- Roof and front of a see-through lid on an incubator shaker; staff watch the flasks through it. 400 a year.
- Datum in mm, lid shut: x from the centre plane, y forward from the cabinet's rear face, z up from the bench.
- It swings 68° about a hinge at y = 267, z = 549. The steel hinge leaf slopes 5.5° down to the front, with its top 1.5 mm below the axis. M4 screws are 25 mm from the axis, at x = 0, ±110, ±220.
- Two side cheeks, outer faces at x = ±275, are bonded under it.
- Orbiting flasks reach y = 701 at z = 221, the tips of their clamps y = 694 at z = 293, and their caps y = 648 at z = 468.
- In front it ends above a fascia at y = 727, z = 189.4, with an 8 mm foam strip between.
- A handle on the front, 120 mm up the slope from the lower edge, has M4 screws at x = ±186, ±201 and is pulled with up to 30 N.
- Air inside is at 5 to 60 °C. Cleaning with mild detergent is acceptable.

A clear roof and front could be two sheets, but the joint would cross the view. I bend them from one 6 mm acrylic sheet, laser-cut and folded hot along a single line. No mould is needed, and acrylic bonds to the cheeks with cement. It may craze under ethanol, which is why detergent is specified.

The bend has a 10 mm inside radius, since a sharp one would stress the acrylic. The front leans back from the fascia and passes belly and cap of the nearest flask at 16 to 17 mm, and the clamp's tip at about 9 mm. An upright front would have to stand no further forward at the bottom, but would lengthen the roof.

Holes for the M4 screws are 5.5 mm. Over 40 °C of warming, acrylic grows about 220 × 40 × 0.00005 = 0.44 mm more than the steel hinge between the middle and end screws. The 0.75 mm of play at each side takes that up. The hinge holes lie 20 mm from the rear edge.

The sheet weighs 0.55 × 0.71 × 0.006 × 1,190 = 2.8 kg.

The model, in CadQuery:

```python
"""Lid hood."""

import math

import cadquery as cq

HALF_W = 275
HINGE = (267, 549)
LID_SLOPE = 5.5
LID_T = 6
LID = cq.Location((0, *HINGE), (-LID_SLOPE, 0, 0))
LEAF_T = 1.5
KNUCKLE_R = 3
HINGE_X = (-220, -110, 0, 110, 220)
LEAF_HOLE = 25
LID_ROOF = 395
LID_LIP = (730, 195.8)
LID_R = 10
LID_HOLE = 5.5
HANDLE_UP = 120
HANDLE_SCREW_X = (-201, -186, 186, 201)


def on_lid(y, z):
    return (LID * cq.Location((0, y, z))).toTuple()[0][1:]


def holes(plane, points, d, depth):
    """Pins for holes that reach depth to both sides of plane."""
    return cq.Workplane(plane).pushPoints(points).circle(d / 2).extrude(depth, both=True)


LID_TOP = LID_T + LEAF_T - KNUCKLE_R
HOOD = [on_lid(5, LID_TOP), on_lid(LID_ROOF, LID_TOP), LID_LIP]
LID_FRONT = cq.Plane(
    origin=(0, *LID_LIP),
    xDir=(-1, 0, 0),
    normal=(0, HOOD[1][1] - LID_LIP[1], LID_LIP[0] - HOOD[1][0]),
)

# The underside of the sheet, from the lip back to the hinge
front_slope = math.atan2(HOOD[1][1] - LID_LIP[1], LID_LIP[0] - HOOD[1][0])
bend = front_slope - math.radians(LID_SLOPE)
inside = [
    (LID_LIP[0] - LID_T * math.sin(front_slope), LID_LIP[1] - LID_T * math.cos(front_slope)),
    on_lid(LID_ROOF - LID_T * math.tan(bend / 2), LID_TOP - LID_T),
    on_lid(5, LID_TOP - LID_T),
]

hood = (
    cq.Workplane("YZ")
    .polyline(HOOD + inside)
    .close()
    .extrude(HALF_W, both=True)
    .edges("|X")
    .edges(cq.selectors.NearestToPointSelector((0, *HOOD[1])))
    .fillet(LID_R + LID_T)
    .edges("|X")
    .edges(cq.selectors.NearestToPointSelector((0, *inside[1])))
    .fillet(LID_R)
)

result = (
    hood
    .cut(holes(cq.Plane(LID), [(x, LEAF_HOLE) for x in HINGE_X], LID_HOLE, 2 * LID_T))
    .cut(holes(LID_FRONT, [(x, HANDLE_UP) for x in HANDLE_SCREW_X], LID_HOLE, 2 * LID_T))
)
```
